So that a vertical axis can find its home, its moving plate needs a flag that cuts the beam of a fixed slotted optical switch in the last 1 to 2 mm of upward travel and keeps it cut to the end. Measured from the middle of the plate's 6.35 mm thick top edge and the head's centreline, M3 threads 6 mm deep wait at 29.5 and 37 mm to the right; the beam crosses 12.7 mm behind and 41 mm to the right, and at the end of travel it is 1.56 mm above that edge. The switch's slot is 6 mm wide, opens forward and runs from 10.7 to 16.7 mm behind, a fixed shelf begins 17.7 mm behind, and a motor's plate reaches to 22 mm right of the centreline; 25 a year, with no load but its own weight.

A flat piece lying on the plate's top edge does the job without a fold. I cut it by laser from 3.04 mm 5052.

The thickness does the timing. The flag's upper face meets the beam 1.48 mm before the end of travel, and at the end the beam still lies 1.5 mm inside its edge, so the signal can't drop out.

The tail narrows from 6 mm to 3.2 mm where it enters the slot, leaving 1.4 mm each side for sideways error. It ends 2.5 mm past the beam, 1.5 mm short of the slot's floor and 2.5 mm short of the shelf.

The body stops 25 mm from the centreline, 3 mm clear of the motor's plate. Two countersunk M3 x 8 screws hold it and keep it from turning; they enter the edge by 5 mm. Their flush heads leave nothing standing above it.

The model, in build123d:

```python
"""Z flag. Lies on the moving plate's top edge, its underside at z = 0; its tail cuts the beam of the slotted switch.

x runs to the rear, and the middle of the plate's top edge is at x = 177.325; y runs to the left from the head's centreline.
"""

from build123d import *

T3 = 3.04
T6 = 6.35
T8 = 7.94
CLEAR = {2: 2.4, 2.5: 2.9, 3: 3.4, 4: 4.5, 6: 6.6}
SINK = 2.24  # ISO 10642 head, in diameters
UP = (0, 0, 1)
SIDES = (-1, 1)  # right, left
HANG = (Align.CENTER, Align.CENTER, Align.MAX)
SADDLE_H = 43.5
WEB_X, Z_MOTOR_Z = 224, 357
BULKHEAD_Z = (146, Z_MOTOR_Z - T8)
SLIDE_BACK = WEB_X - SADDLE_H
SLIDE_FACE = SLIDE_BACK - T6
SLIDE_RIGHT = -41
FORK = (13.4, 12, 6)
FORK_BEAM = 2
VANE_W, VANE_PAST = 3.2, 2.5  # a flag's width in the slot, and how far it reaches past the beam
Z_FLAG_LEFT = -25
Z_FLAG_ARM = (184, 6)
Z_FLAG_SCREW_Y = (-37, -29.5)
Z_BEAM = (190, SLIDE_RIGHT, BULKHEAD_Z[1] + FORK[2] / 2)


def seats(points, out):
    """A place at each point of a face, with +z out of that face."""
    return [Location(Plane(origin=point, z_dir=out)) for point in points]


def bore(points, out, d, depth, lead=0):
    with Locations(*seats(points, out)):
        Cylinder(d / 2, depth, align=HANG, mode=Mode.SUBTRACT)
        if lead:
            Cone(d / 2, d / 2 + lead, lead, align=HANG, mode=Mode.SUBTRACT)


def countersunk(points, out, m, depth):
    bore(points, out, CLEAR[m], depth, lead=(SINK * m - CLEAR[m]) / 2)


def outline(*corners):
    """A polygon through (x, y) or (x, y, corner radius)."""
    with BuildSketch() as sketch:
        Polygon(*[corner[:2] for corner in corners], align=None)
        for x, y, *radius in corners:
            if radius and radius[0]:
                fillet(sketch.vertices().sort_by_distance((x, y, 0))[0], radius[0])
    return sketch.sketch


def at_z(points, z):
    return [(x, y, z) for x, y in points]


def pair(pitch, middle=0):
    return [middle + side * pitch / 2 for side in SIDES]


SLIDE_MIDDLE = SLIDE_FACE + T6 / 2
Z_FLAG_SCREWS = [(SLIDE_MIDDLE, y) for y in Z_FLAG_SCREW_Y]

(x, y, _), (arm_x, arm_w), front, back = Z_BEAM, Z_FLAG_ARM, SLIDE_FACE - 1.5, SLIDE_BACK + 1.5
arm, vane, root, end = pair(arm_w, y), pair(VANE_W, y), x - FORK_BEAM - 1, x + VANE_PAST
with BuildPart() as flag:
    with BuildSketch():
        add(outline((front, arm[0], 1), (arm_x, arm[0]), (root, vane[0]), (end, vane[0]), (end, vane[1]), (root, vane[1]), (arm_x, arm[1]),
                    (back, arm[1], 1), (back, Z_FLAG_LEFT, 1), (front, Z_FLAG_LEFT, 1)))
    extrude(amount=T3)
    countersunk(at_z(Z_FLAG_SCREWS, T3), UP, 3, T3)

result = flag.part
```
